Above a chiller's tank, a motor shaft and a pump shaft, both 6 mm, meet end to end with 0.5 mm between them, and this part has to join them in line, carry 0.075 Nm at 3,200 rpm and let the pump shaft's height be set by a few tenths of a millimetre. Taking the lower end of the motor shaft as zero, that shaft has a flat 0.5 mm deep up to 13 mm, and the pump shaft has a like flat from -0.5 to -9.5 mm; the motor's boss lies at 16 mm, and below -7.3 mm the only room is an 18 mm hole in a foam pad, with the lid at -17.3 mm. Tools reach it only from the side, damp air rises past the shaft from a bath at -10 to 70 °C, and the yearly need is 2,000.

A rigid sleeve is enough for two shafts in line. One straight bore of 6.03 mm, reamed in the same chucking as the turning, lines them up. Stainless 303 bears the damp air and is easy to turn and tap.

The sleeve is 20 mm long and sits evenly over the joint, so it holds 9.5 mm of the pump shaft and 10 mm of the motor's. An M4 set screw presses on each flat, 5 mm from either end and thus near the middle of the grip. The torque is only 0.075 / 0.003 = 25 N at the shaft's surface. Flats, unlike cross holes, let the pump shaft be shifted before its screw is tightened.

The outside is 14 mm. A 4 mm long screw standing on a flat reaches 6.5 mm from the axis, so it stays 0.5 mm below the surface; on a 12 mm sleeve it would stick out and whirl. In the foam's hole 2 mm remain all round.

CAD program (build123d, mm):

```python
"""Coupling; z = 0 is its lower end, 10 mm below the lower end of the motor shaft."""

from build123d import *

UP = (0, 0, 1)
RIGHT = (1, 0, 0)
CUT = Mode.SUBTRACT
SHAFT_D = 6
COUPLING_D = 14
COUPLING_H = 20
SET_Z = (5, 15)


def at(x, y, z, way=UP):
    """A place on a face, with z pointing along way."""
    return Plane((x, y, z), z_dir=way).location


def turned(outline):
    """A round piece from its half section, (radius, z)."""
    with BuildPart() as piece:
        with BuildSketch(Plane.XZ):
            with BuildLine():
                Polyline(outline, close=True)
            make_face()
        revolve(axis=Axis.Z)
    return piece.part


def ring(d, bore, start, end):
    return turned([(bore / 2, start), (d / 2, start), (d / 2, end), (bore / 2, end)])


def holes(places, d, reach=4):
    """Holes in the piece that is being built, as deep as reach to both sides of each place."""
    with Locations(*places):
        Cylinder(d / 2, 2 * reach, mode=CUT)


with BuildPart() as coupling:
    add(ring(COUPLING_D, SHAFT_D + 0.03, 0, COUPLING_H))
    holes([at(COUPLING_D / 2, 0, z, RIGHT) for z in SET_Z], 4, COUPLING_D / 2)

result = coupling.part
```
